- Holds a standard cuvette, 12.5 x 12.5 x 45 mm, in a spectrophotometer's beam.
- Datum: pocket axis, z 0 on the plate below (mm).
- Cuvette's underside at z 1. Light runs along x at z 21, about 5 mm across where it enters.
- Users grip the cuvette by its top and push with under 5 N.
- A leaf spring, 7 mm wide, comes over the rim on the -y side and presses the cuvette toward +y; M2 screw at z 30. It needs 2.5 mm beside the pocket.
- A lifter, 1 mm thick and 11 mm wide, slides upright at x -8.35. Its 7 mm tongue reaches under the cuvette; an M2 stop screw comes in from -x at z 31.
- Plate: M3 screws from below at (-8.8,-8.8) and (8.8,8.8).
- Washed in water and ethanol; must not reflect light. 2,000 a year.

Pocket, spring recess and lifter slot all run the full height, so the section can be extruded and sawn to length. That avoids milling a deep square pocket with sharp corners. 6063 extrudes cleanly into such a shape.

The body is 24 mm square with a 12.85 mm pocket, which leaves a cuvette 0.35 mm of play for the spring to take up. At 36 mm tall it lets the cuvette stand 10 mm proud for the fingers.

The lifter runs in a T-slot, 11.4 mm wide behind a 7.4 mm mouth, so it can't fall into the pocket. Behind this slot and the spring's recess about 3 mm of wall remains. Shallow flutes on the other two sides thin them from 5.6 to 4.4 mm, for a more even section.

After sawing come a 0.7 mm lead-in at the rim, a 7 mm hole for the light and the screw holes. Black anodising stands washing and absorbs stray light.

CAD program (build123d, mm):

```python
"""Cell holder."""

from build123d import *

WELL_FLOOR = 33
BEAM_Z = 108
LEG = 30
POCKET = 12.85
STAGE_T = 7.8
STAGE_LIFT = 4.2
STAGE_TOP = WELL_FLOOR + STAGE_LIFT + STAGE_T
PLATFORM_T = 6
PLATFORM_Z = STAGE_TOP + LEG
PLATE_TOP = PLATFORM_Z + 2 * PLATFORM_T
CELL_W, CELL_H, CELL_FLUTE, CELL_PORTS = 24, 36, 1.2, [(-8.8, -8.8), (8.8, 8.8)]
LEAF_W = 7
LEAF_SCREW = 6
LEAF_ROOM = 2.5
LIFTER_T, LIFTER_W, LIFTER_TONGUE, LIFTER_X = 1, 11, 7, -8.35
LIFTER_STOP = 31
Z = Vector(0, 0, 1)
DOWN = (Align.CENTER, Align.CENTER, Align.MAX)


def wall_at(y):
    """A plane across the body at y: x to the right, y up, facing -y."""
    return Plane.XZ.offset(-y)


def holes(points, d, plane=Plane.XY, depth=None):
    """Round holes about a plane: depth into it, or 12 to each side."""
    with Locations(plane), Locations(*points):
        Cylinder(d / 2, depth or 24, align=DOWN if depth else Align.CENTER, mode=Mode.SUBTRACT)


def upright(x0, x1, z0, z1):
    return [(x0, z0), (x1, z0), (x1, z1), (x0, z1)]


def cell_section():
    with BuildSketch() as section:
        Rectangle(CELL_W, CELL_W)
        fillet(section.vertices(), 2.5)
        with PolarLocations(CELL_W / 2, 2, angular_range=180):
            Rectangle(2 * CELL_FLUTE, LEAF_W + 0.6, mode=Mode.SUBTRACT)
        Rectangle(POCKET, POCKET, mode=Mode.SUBTRACT)  # cuvette holder: 12.7 to 13 square as extruded
        Polygon(*upright(LIFTER_X, 0, -LIFTER_TONGUE / 2 - 0.2, LIFTER_TONGUE / 2 + 0.2), align=None, mode=Mode.SUBTRACT)
        with Locations((LIFTER_X, 0)):
            Rectangle(LIFTER_T + 0.3, LIFTER_W + 0.4, mode=Mode.SUBTRACT)
        with Locations((0, -POCKET / 2)):
            Rectangle(LEAF_W + 1, 2 * LEAF_ROOM, mode=Mode.SUBTRACT)
    return section.face()


LEAD_IN, PORT_DEPTH = 0.7, 9

with BuildPart() as holder:
    extrude(cell_section(), CELL_H, dir=Z)
    with BuildSketch(Plane.XY.offset(CELL_H)):
        RectangleRounded(POCKET + 2 * LEAD_IN, POCKET + 2 * LEAD_IN, LEAD_IN + 0.2)
    extrude(amount=-LEAD_IN - 0.1, taper=45, mode=Mode.SUBTRACT)
    holes([(0, BEAM_Z - PLATE_TOP)], 7, Plane.YZ.offset(CELL_W / 2), CELL_W)
    holes(CELL_PORTS, 3, Plane.XY.offset(PORT_DEPTH), PORT_DEPTH)
    holes([(0, CELL_H - LEAF_SCREW)], 2, wall_at(-CELL_W / 2), 5)
    holes([(0, LIFTER_STOP)], 2, Plane.YZ.offset(5 - CELL_W / 2), 5)

result = holder.part
```
